- Covers the air inlet of a radiator, keeps fingers and objects off the fins, and is the radiator's visible front.
- Opening: 1,050 mm wide between two end covers 889 high, and 886 high over two rails.
- Flush with the rails' front, a stay in each cover reaches 13 mm into the opening and backs the guard's side edge.
- Each rail has three threaded holes, M6, at 488 mm pitch about the middle. The two rows are 859 apart.
- A separate strip, 32 mm high, clamps the upper and lower edges under the same screws. Tabs at its ends and middle make it 66 high there.
- Air: up to 2.7 m³/s drawn through by fans. At least 40% of the area in front of the fins should be open.
- No 12 mm finger may pass.
- Indoors; vacuumed from the front now and then.
- 100 a year.

Open area and finger safety pull against each other, so I use long, narrow slots. Each is 16 × 6.5 mm: too narrow for the finger, yet large enough for the air. At pitches of 20 and 11 mm they open 104 / 220 = 47% of the field. The clamp strips and their tabs cover about 13,500 mm² of slots, which leaves (3,876 × 104 − 13,500) / (1,050 × 889) = 42% of the whole opening. Every second row is shifted by half a pitch, so a 4 mm web holds each bar between the rows every 10 mm, from above and below in turn. Webs in line would be stiffer over the height, but would leave the bars free for 16 mm at a time.

The sheet is aluminium 5052-H32, 1.21 mm: light, and easily punched. A cluster tool on the turret punches several of the 3,876 equal slots at a stroke. The sheet is then levelled, because punching bows it, and powder-coated.

At 1,048 × 885 mm it drops between the end covers with 1 mm each side. Plain margins of about 27 mm at top and bottom lie under the clamp strips and take six 6.6 mm screw holes, about 10 mm from the nearest slots.

The model, in FreeCAD:

```python
"""Guard."""

import FreeCAD as App
import Part
from FreeCAD import Vector

M6_CLEAR = 6.6
RAD_Y = (1260, 2490)
RAD_Z = (178, 1067)
COVER_D = 90
RAD_L, RAD_H = RAD_Y[1] - RAD_Y[0], RAD_Z[1] - RAD_Z[0]
OPEN_L = RAD_L - 2 * COVER_D
RAIL_SCREW_IN = 15
RAIL_SCREW_PITCH = 488
GUARD_T, SLOT, SLOT_PITCH, SLOT_COUNT, SLOT_BAND = 1.21, (16, 6.5), (20, 11), (51, 76), 4  # 47% open; square-ended slots
GUARD_L, GUARD_H = OPEN_L - 2, RAD_H - 4
GUARD_HOLES = [(i * RAIL_SCREW_PITCH, s * (RAD_H / 2 - RAIL_SCREW_IN)) for s in (-1, 1) for i in (-1, 0, 1)]


def slot_centre(i, j):
    return (i - SLOT_COUNT[0] / 2 + 0.25 + j % 2 / 2) * SLOT_PITCH[0], (j - (SLOT_COUNT[1] - 1) / 2) * SLOT_PITCH[1]


def rectangle(x, y, length, width):
    dx, dy = length / 2, width / 2
    return Part.makePolygon([
        Vector(x - dx, y - dy, 0),
        Vector(x + dx, y - dy, 0),
        Vector(x + dx, y + dy, 0),
        Vector(x - dx, y + dy, 0),
        Vector(x - dx, y - dy, 0),
    ])


def make_guard():
    """One sheet, perforated a band of rows at a time."""
    field = SLOT_COUNT[1] * SLOT_PITCH[1]
    bands = []
    for first in range(0, SLOT_COUNT[1], SLOT_BAND):
        middle = (first + SLOT_BAND / 2) * SLOT_PITCH[1] - field / 2
        slots = [slot_centre(i, j) for i in range(SLOT_COUNT[0]) for j in range(first, first + SLOT_BAND)]
        outline = rectangle(0, middle, GUARD_L, SLOT_BAND * SLOT_PITCH[1])
        holes = [rectangle(x, y, *SLOT) for x, y in slots]
        face = Part.makeFace([outline] + holes, "Part::FaceMakerBullseye")
        bands.append(face.extrude(Vector(0, 0, GUARD_T)))
    for s in (-1, 1):
        screws = [(x, y) for x, y in GUARD_HOLES if s * y > 0]
        outline = rectangle(0, s * (GUARD_H + field) / 4, GUARD_L, (GUARD_H - field) / 2)
        holes = [Part.Wire(Part.makeCircle(M6_CLEAR / 2, Vector(x, y, 0))) for x, y in screws]
        face = Part.makeFace([outline] + holes, "Part::FaceMakerBullseye")
        bands.append(face.extrude(Vector(0, 0, GUARD_T)))
    return bands[0].multiFuse(bands[1:])


result = make_guard()
Part.show(result)
```
